A motor controller on a drone's arm needs a case that is also its heat sink, shedding about 30 W in hover at up to 50 °C, in the propeller's wash. Take the middle of the open underside as zero. The potted circuit board is 88 x 36 mm; its transistors must touch a flat roof at 18.5 mm height, and two capacitors hang below it at the inboard end. A separate floor closes the underside with M3 screws at ±52.5 mm along and ±16.5 mm across. Three phase sockets of 6.5 mm leave the outboard end, 8.5 mm apart and 8.5 mm up. The motor's base begins 60.5 mm outboard, where a notch 27 mm wide takes their plugs. Spray and wash water hit the case. Quantity: 8,000 a year.

Heat decides the material: plastic would trap 30 W. Die-cast A380 gives thin walls, fins and screw bosses in one shot.

The case is 116 x 44 mm and 24 mm high, which leaves 2.5 mm to the motor's base. Seventeen grooves, 2.5 mm deep at a pitch of 4.5 mm, run across the roof over the transistors. They bring the cooled surface to about 0.0144 m². At an assumed 50 W/m²K in the wash, the case runs 30 / (0.0144 x 50) = 42 K above the air, to be tested.

Only 1.5 mm of metal remains between groove and transistor. The inboard end is plain, and the room inside rises under it, so that no thick lump is left to shrink. Outside faces and pocket have draft. Cast leads guide the drills for the four tapped corner bosses. Powder coating keeps the wet off, with the threads and the three socket holes plugged and the roof inside masked: powder would choke the 6.6 mm holes and hold the heat in the transistors.

The part in FreeCAD (millimetres):

```python
"""Controller housing. z = 0 is the axis of the arm's tube, 23 below the middle of the open underside."""

import math
import FreeCAD as App
import Part
from FreeCAD import Vector

SLOPE = 1
MOUNT_TOP = 24
PHASES = (-8.5, 0, 8.5)
PHASE_D = 6.5
LEAD_Z = 7.5
ESC_L = 116
ESC_W = 44
ESC_Z = (23, 47)
ESC_ROOF = 5.5
ESC_BEVEL = 4
ESC_DECK, ESC_DROP, ESC_STEP = -23, 1.5, (0.6, 34)  # the finned part lies below the plain end; the sides step in
ESC_FINS, FIN_GAP, FIN_DEPTH = [-19 + 4.5 * k for k in range(17)], 2.5, 2.5
ESC_SCREWS = [(sx * 52.5, sy * 16.5) for sx in (-1, 1) for sy in (-1, 1)]


def mirrored(half):
    """The whole outline from its right half."""
    return half + [(-x, y) for x, y in reversed(half) if x]


def outline(points, z, corners):
    """A closed polygon at height z, with a radius for each corner."""
    points = [Vector(x, y, z) for x, y in points]
    bends = []
    for i, (point, radius) in enumerate(zip(points, corners)):
        if not radius:
            bends.append((point,))
            continue
        before = (points[i - 1] - point).normalize()
        after = (points[(i + 1) % len(points)] - point).normalize()
        half = before.getAngle(after) / 2
        reach = radius / math.tan(half)
        middle = (before + after).normalize() * (radius / math.sin(half) - radius)
        bends.append((point + before * reach, point + middle, point + after * reach))
    edges = []
    for i, bend in enumerate(bends):
        edges.append(Part.LineSegment(bends[i - 1][-1], bend[0]).toShape())
        if len(bend) == 3:
            edges.append(Part.Arc(*bend).toShape())
    return Part.Wire(edges)


def prism(points, low, high, turn=App.Rotation(), corner=0):
    """A polygon extruded from low to high, then turned into its plane."""
    face = Part.Face(outline(points, low, [corner] * len(points)))
    solid = face.extrude(Vector(0, 0, high - low))
    solid.Placement = App.Placement(Vector(0, 0, 0), turn)
    return solid


def drafted_block(x0, x1, y0, y1, low, high, corner, draft):
    """A block with rounded corners that narrows on the way up."""
    inset = (high - low) * math.tan(math.radians(draft))
    wires = [
        outline(rectangle(x0 + d, x1 - d, y0 + d, y1 - d), z, [corner - d] * 4)
        for z, d in ((low, 0), (high, inset))
    ]
    return Part.makeLoft(wires, True, True)


def posts(d, places, low, high):
    """Upright bosses or holes."""
    return [Part.makeCylinder(d / 2, high - low, Vector(x, y, low)) for x, y in places]


def rectangle(x0, x1, y0, y1):
    return [(x0, y0), (x1, y0), (x1, y1), (x0, y1)]


ALONG_X = App.Rotation(Vector(1, 1, 1), 120)  # outline in y and z; its normal is x
ALONG_Y = App.Rotation(Vector(1, 0, 0), 90)  # outline in x and z; its normal is -y


def fillet_top(solid, z, radius):
    """Rounds all edges that lie at height z."""
    return solid.makeFillet(radius, [e for e in solid.Edges if abs(e.CenterOfMass.z - z) < 0.01])


def esc_pocket():
    """The room in the case, between four corner bosses; it rises under the plain end"""
    low, roof = ESC_Z[0], ESC_Z[1] - ESC_ROOF
    x_in, x_out = (ESC_L - 18) / 2, (ESC_L - 3.6) / 2
    y_in, y_out = (ESC_W - 18) / 2, (ESC_W - 3.6) / 2
    wires = []
    for z, d in ((low, 0), (roof, (roof - low) * math.tan(math.radians(2)))):
        points = mirrored([
            (x_in - d, d - y_out), (x_in - d, d - y_in), (x_out - d, d - y_in),
            (x_out - d, y_in - d), (x_in - d, y_in - d), (x_in - d, y_out - d),
        ])
        # the bosses' edges are all but sharp at the underside and grow rounder with the draft
        boss = d + 0.01
        wires.append(outline(points, z, [0, boss, 0, 0, boss, 0] * 2))
    pocket = Part.makeLoft(wires, True, True)
    # the upright edges in the outer corners, not those at the bosses
    outer = [
        e for e in pocket.Edges
        if e.BoundBox.ZLength > 1 and abs(e.CenterOfMass.x) + abs(e.CenterOfMass.y) > x_in + y_in + 3
    ]
    pocket = pocket.makeFillet(2.5, outer)
    pocket = fillet_top(pocket, roof, 1)
    rise = drafted_block(11 - ESC_L / 2, ESC_DECK - 2.5, 5 - ESC_W / 2, ESC_W / 2 - 5, roof, ESC_Z[1] - 2.2, 4, 20)
    pocket = pocket.fuse(rise).removeSplitter()
    return fillet_top(pocket, ESC_Z[1] - 2.2, 1)


def housing_casting():
    """Finned heat sink and case of the speed controller, as it leaves the die."""
    (low, top), a, b, (step, step_z) = ESC_Z, ESC_L / 2, ESC_W / 2, ESC_STEP
    deck, floor = top - ESC_DROP, top - ESC_DROP - FIN_DEPTH
    body = drafted_block(-a, a, -b, b, low, top, 1.5, SLOPE)
    body = body.common(prism(mirrored([(b + 1, low), (b + 1, step_z - 1), (b - step, step_z + step), (b - step - 0.2, top - ESC_BEVEL), (b - step - ESC_BEVEL, top)]), -a - 1, a + 1, ALONG_X))
    body = body.common(prism(mirrored([(a + 1, low), (a + 1, top - ESC_BEVEL - 1), (a - ESC_BEVEL, top)]), -b - 1, b + 1, ALONG_Y))
    body = body.cut(prism([(ESC_DECK - 0.3, top), (ESC_DECK, deck), (a, deck), (a, top)], -b, b, ALONG_Y))
    for x in ESC_FINS:
        gap = mirrored([(FIN_GAP / 2 - 0.2, floor), (FIN_GAP / 2 + 0.3, deck + FIN_DEPTH)])
        body = body.cut(prism([(x + dx, z) for dx, z in gap], -b, b, ALONG_Y, 0.5))
    return body.cut(esc_pocket())


def make_controller_housing():
    part = housing_casting()
    part = part.cut(posts(3, ESC_SCREWS, ESC_Z[0], ESC_Z[0] + 8))
    part = part.cut(posts(2.5, ESC_SCREWS, ESC_Z[0], ESC_Z[0] + 10))
    for y in PHASES:
        part = part.cut(Part.makeCylinder((PHASE_D + 0.1) / 2, 4, Vector(ESC_L / 2 - 4, y, MOUNT_TOP + LEAD_Z), Vector(1, 0, 0)))
    return part.removeSplitter()


result = make_controller_housing()
Part.show(result)
```
